A small gas motor has a ring-shaped chamber around a 16 mm turning hub, with a 36 mm bore and a length of 22 mm. At one end the bore opens as a cone to 36.8 mm over the last 1.5 mm. A fixed metal divider crosses the chamber and must be sealed against hub, bore, cone and both end walls, with carbon dioxide at 0.8 MPa on either side. A groove 2.5 mm wide runs round all four edges of the divider, its floor 1.6 mm inside the plain chamber's walls. The hub turns half a turn at up to 180°/s. Twenty motors are built a year, and the seal must be replaceable.

A cord would leak at the chamber's square corners, so I make one closed rectangular frame. It is pressed in nitrile in a two-part mould that parts in the frame's middle plane, which keeps the tool simple for so few.

The frame stands 0.3 mm beyond every wall of the chamber, so its free depth is 1.9 mm in a 1.6 mm gland, a squeeze of 16%. I keep the squeeze that low because one side rubs on the turning hub.

It is 1.7 mm thick in the 2.5 mm groove. Its section of 3.2 mm² fills about 80% of the gland's 4 mm², so the squeezed rubber has somewhere to go. At the chamber's mouth the outer edge flares to follow the cone with the same 0.3 mm of squeeze. A straight edge would leave a leak path there.

The model, in build123d:

```python
"""Divider seal. A frame round the divider that presses on hub, bore, mouth and both end walls."""

from build123d import *

SLIP = 0.05  # the divider is this much shorter than the chamber
BORE = 36
HUB = 16
VANE_L = 22
MOUTH_D, MOUTH_L = 36.8, 1.5  # the chamber's lead-in, which the seal is moulded to fill
SQUEEZE = 0.3
FRAME_T = 1.7
FRAME_GLAND = 1.6


def half_section(section):
    with BuildSketch(Plane.XZ, mode=Mode.PRIVATE) as half:
        Polygon(*[(d / 2, z) for d, z in section], align=None)
    return half.sketch


def mouth_flare():
    """What a seal needs, beyond its plain outline, to press on the chamber's mouth; z runs from the end wall at the mouth."""
    tip = MOUTH_D + (MOUTH_D - BORE) * SQUEEZE / MOUTH_L + 2 * SQUEEZE
    return [(BORE, -SQUEEZE), (tip, -SQUEEZE), (BORE + 2 * SQUEEZE, MOUTH_L), (BORE, MOUTH_L)]


DIVIDER_L = VANE_L - SLIP


def chamber_section(inset):
    """The chamber between hub, bore and end walls, cut through the divider."""
    with BuildSketch(Plane.YZ, mode=Mode.PRIVATE) as outline:
        with Locations(((BORE + HUB) / 4, DIVIDER_L / 2)):
            Rectangle((BORE - HUB) / 2 - 2 * inset, VANE_L - 2 * inset)
    return outline.sketch


with BuildPart() as frame:
    extrude(chamber_section(-SQUEEZE) - chamber_section(FRAME_GLAND), FRAME_T / 2, both=True)
    extrude(Pos(0, 0, -SLIP / 2) * Rot(0, 0, 90) * half_section(mouth_flare()), FRAME_T / 2, both=True)

result = frame.part
```
